The torch axis of a welding robot gets its motion through a slim shaft, and this pulley drives the shaft. The belt has 3 mm round teeth, is 6 mm wide and comes from an 18-tooth motor pulley; the shaft must turn at a third of the motor's speed, about 1,700 rpm at most. Measured from the belt's middle toward the shaft's free end, there is room from -4.5 to +10 mm, and 60 mm across as far as +5 mm; from there the forearm's domed cover closes in, to 39 mm across at +10 mm. The shaft is 8 mm in diameter and carries a 3 mm wide key that stands 1.2 mm proud from -2 to +8 mm. A quarter turn anticlockwise from the key, seen from the free end, it has a flat, 3.5 mm from its centre, reaching from +3 mm to the end. Torque peaks at 2.9 N m and reverses constantly as the torch weaves, so no play is allowed. Quantity: 500 a year.

Reversing torque is the hard part: a key alone would rattle. The key carries the torque, and two M3 set screws take out the play, one pressing on the key and one on the shaft's flat.

A third of the speed from 18 teeth means 54, or 50.8 mm over the teeth. The toothed part runs from -3.8 to +3.5 mm, just wider than the belt. A hub 20 mm across continues to +8.5 mm, inside the room, and gives each set screw about 4.5 mm of thread.

At 2.9 N m the key pushes with 2.9 / 0.004 = 725 N on about 8 mm², roughly 90 MPa. That is easy for 7075 aluminium, which also keeps inertia low. The pulley is turned from bar, its grooves milled and its bore reamed between the two chuckings; the 3 mm keyway is broached right through. Anodising protects the teeth from wear.

CAD program (FreeCAD, mm):

```python
"""Twist pulley."""

import math
import FreeCAD as App
import Part
from FreeCAD import Vector


def broken(profile):
    """A turned profile (r, z) with its chamfers drawn out; a third number is the chamfer at that corner."""
    out = []
    for k, (r, z, *c) in enumerate(profile):
        if not c:
            out.append((r, z))
            continue
        for r1, z1, *_ in (profile[k - 1], profile[(k + 1) % len(profile)]):
            run = math.hypot(r1 - r, z1 - z)
            out.append((r + (r1 - r) * c[0] / run, z + (z1 - z) * c[0] / run))
    return out


def turn(profile):
    """Revolves a profile (r, z) about the z axis."""
    points = [Vector(r, 0, z) for r, z in broken(profile)]
    face = Part.Face(Part.makePolygon(points + points[:1]))
    return face.revolve(Vector(0, 0, 0), Vector(0, 0, 1), 360)


TOOTH_FORM = {3: (0.381, 2.1, 1.28)}  # by pitch: the belt's land from the pitch line, a groove's width and depth


def grooves(pitch, count, z, width):
    """The cutters for the grooves of a pulley, the first on +x."""
    land, wide, deep = TOOTH_FORM[pitch]
    bottom = count * pitch / math.tau - land - deep
    middle, outside = bottom + wide / 2, bottom + 2 * wide
    start, end = Vector(middle, wide / 2, z), Vector(middle, -wide / 2, z)
    arc = Part.Arc(start, Vector(bottom, 0, z), end).toShape()
    sides = Part.makePolygon([end, Vector(outside, -wide / 2, z), Vector(outside, wide / 2, z), start])
    groove = Part.Face(Part.Wire([arc] + sides.Edges)).extrude(Vector(0, 0, width))
    return [groove.rotated(Vector(0, 0, 0), Vector(0, 0, 1), 360 * k / count) for k in range(count)]


TWIST_BELT = (3, 54)  # pitch and teeth of the driven pulley
TWIST_TIP = TWIST_BELT[0] * TWIST_BELT[1] / math.tau - TOOTH_FORM[TWIST_BELT[0]][0]
TWIST_TEETH, TWIST_HUB = (-3.8, 3.5), (10, 8.5)  # the hub's radius and end
TWIST_PULLEY = [(4, TWIST_TEETH[0], 0.3), (TWIST_TIP, TWIST_TEETH[0]), (TWIST_TIP, TWIST_TEETH[1]), (TWIST_HUB[0], TWIST_TEETH[1]), (*TWIST_HUB, 0.3), (4, TWIST_HUB[1])]
KEY = (3, 10, 1.8, 1.4)  # DIN 6885 A 3 x 3 x 10, a size up as on the motors' 8 mm shafts: width, length, depth in the shaft and in the hub
TWIST_SET_SCREW = (3, 5)
TWIST_SET_Z = 6
TWIST_SET_DEPTH = 7  # opens into the bore

# z = 0 is the middle of the belt
pulley = turn(TWIST_PULLEY)
pulley = pulley.cut(grooves(*TWIST_BELT, TWIST_TEETH[0], TWIST_TEETH[1] - TWIST_TEETH[0]))

keyway = Part.makeBox(4 + KEY[3], KEY[0], 15, Vector(0, -KEY[0] / 2, -6))
pulley = pulley.cut(keyway).removeSplitter()

for outward in (Vector(1, 0, 0), Vector(0, 1, 0)):
    base = outward * (TWIST_HUB[0] - TWIST_SET_DEPTH) + Vector(0, 0, TWIST_SET_Z)
    thread = Part.makeCylinder(TWIST_SET_SCREW[0] / 2, TWIST_SET_DEPTH + 1, base, outward)
    pulley = pulley.cut(thread)

result = pulley.removeSplitter()
Part.show(result)
```
